- A small aircraft motor is screwed to the deck of a glass-filled nylon housing. This piece keeps each M3 screw tight for years although nylon creeps.
- Deck: 2.50 ± 0.03 mm thick, with a 4.6 mm hole at each screw. The motor's flat aluminium base lies on the far side.
- Screw: M3, button head 5.7 mm across, tightened to 0.5 N m, which gives about 830 N.
- The deck itself must also stay gripped, without rattle, at every thickness in its tolerance.
- Strong vibration; warm air from the electronics below.
- Four per motor, six motors, 1,500 aircraft: 36,000 a year.

Directly under the head, 830 N on some 17 mm² would press the nylon with nearly 50 MPa, and it would creep until the screw came loose. A metal sleeve through the deck should carry this force straight to the motor's base instead.

The sleeve is 4.5 mm outside with a 3.2 mm bore. Its chamfered end leaves 3.9 mm² of face, so it sees about 210 MPa, which half-hard brass withstands.

A plain sleeve would leave the deck loose, so this one has a 7 mm flange, 1.5 mm thick. With a body 2.45 mm long, 0.05 mm less than the deck, the flange would have to squeeze the nylon slightly before the end meets metal. With the length held to 0.02 mm, this would take a squeeze of between 0 and 0.10 mm.

That would fail both ways. The flange bears on 21.9 mm² of nylon, and even at a low 3 GPa a squeeze of 0.05 mm takes some 1,300 N, where the screw gives 830 N: the end would stop short of the metal, and the nylon would carry the screw at 38 MPa and creep. At a squeeze of 0 the deck would not be gripped at all. So the body is 2.58 mm long, again held to 0.02 mm, and its end always meets the base. The 0.03 to 0.13 mm left between flange and deck is filled with tough, heat-resistant epoxy, put on under the flange only, with the screw tightened while it is wet and the deck held against the base until it sets.

All of it is turned from brass rod in one chucking, which keeps flange and length true to each other. The 0.3 mm chamfer helps it into the hole.

The model, in build123d:

```python
"""Limiter."""

from build123d import *

M2, M25, M3, M4 = 2, 2.5, 3, 4
CLEAR = {M2: 2.2, M25: 2.7, M3: 3.2, M4: 4.2}
LEAD_IN = 0.3
POD_DECK = 2.5
LIMITER_D, LIMITER_HEAD_D, LIMITER_HEAD_T = 4.5, 7, 1.5  # flanged sleeves take the motor screws' preload off the nylon
LIMITER_GAP = 0.08  # their bodies are this much longer than the deck is thick; epoxy fills the gap under the flange
LIMITER_L = POD_DECK + LIMITER_GAP


def outline(corners, plane=Plane.XY):
    """A sketch through corners (x, y) or (x, y, radius)."""
    turn = sum(a[0] * b[1] - b[0] * a[1] for a, b in zip(corners, [*corners[1:], corners[0]]))
    with BuildSketch(plane) as sketch:
        Polygon(*[c[:2] for c in corners[::1 if turn > 0 else -1]], align=None)
        for x, y, radius in (c for c in corners if len(c) > 2):
            fillet(sketch.vertices().sort_by_distance((x, y, 0))[0], radius)
    return sketch.sketch


def turned(*steps):
    """The half section of a round piece, from (diameter, z) or (diameter, z, radius)."""
    return outline([(d / 2, *rest) for d, *rest in steps], Plane.XZ)


def flanged(bore, outside, length, flange_d, flange_t):
    """A sleeve that hangs from its flange, which lies on z = 0."""
    with BuildPart() as piece:
        revolve(turned((bore, flange_t), (flange_d, flange_t), (flange_d, 0), (outside, 0), (outside, LEAD_IN - length), (outside - 2 * LEAD_IN, -length), (bore, -length)))
    return piece.part


def make_limiter():
    return flanged(CLEAR[M3], LIMITER_D, LIMITER_L, LIMITER_HEAD_D, LIMITER_HEAD_T)


result = make_limiter(*())
```
